In a coater that both evaporates and sputters, vapour from the boat must not land on the sputter target beside it. A shield on each side of the boat stops it.

Heights are from the base plate's top, distances from the boat's middle line.

- The boat is 10 mm wide and up to 70 mm long. It lies at 30 mm.
- A block 74 mm long and 12 mm high stands under it. Its sides, 18 mm from the middle line, have M3 holes 28 mm either side of the boat's centre, 7 mm up.
- The target lies in a round guard 70 mm across, with its axis 86 mm from the middle line and its rim at 32 to 37 mm.
- A thickness sensor looks down on the boat at 44° and must keep its view.
- The shields get hot and coated, and are scoured often.
- We need 60 a year, for use at 1e-5 mbar.

A flat plate is enough, screwed upright to the side of the block. It is laser cut from 1 mm 304, which stands heat and scouring, and polished.

The top edge is at 34 mm, 4 mm above the boat. The flattest ray that gets over it starts at the boat's far edge and rises 4 mm in 23. At the near side of the target's guard, 51 mm out, it is at 30 + 4 x 56 / 23 = 39.7 mm. That is above the rim even at 37 mm, so the target lies in shadow.

From the boat's near edge the plate hides only what lies below 17° (4 mm in 13), so the sensor at 44° sees over it.

At 74 mm the plate is as long as its block and covers the longest boat. Its lower edge stays 1 mm off the base plate, so it seats on the block alone. Two 3.4 mm holes take the M3 screws, and the corners are rounded to 2 mm.

The part in CadQuery (millimetres):

```python
"""Baffle, drawn lying flat: y is the height above the base plate's top, x = 0 the boat's centre, and z = 0 the face that seats on the block."""

import cadquery as cq

CLEAR = {2.5: 2.9, 3: 3.4, 4: 4.5, 5: 5.5, 6: 6.6, 8: 9, 10: 11}
BAFFLE, BAFFLE_BASE, BAFFLE_SCREW = (74, 33, 1), (74, 36, 12), 28

length, height, thickness = BAFFLE
baffle = (
    cq.Workplane("XY")
    .center(0, height / 2 + 1)
    .rect(length, height)
    .extrude(thickness)
    .edges("|Z")
    .fillet(2)
)
holes = (
    cq.Workplane("XY")
    .pushPoints([(side * BAFFLE_SCREW, BAFFLE_BASE[2] / 2 + 1) for side in (-1, 1)])
    .circle(CLEAR[3] / 2)
    .extrude(thickness)
)

result = baffle.cut(holes)
```
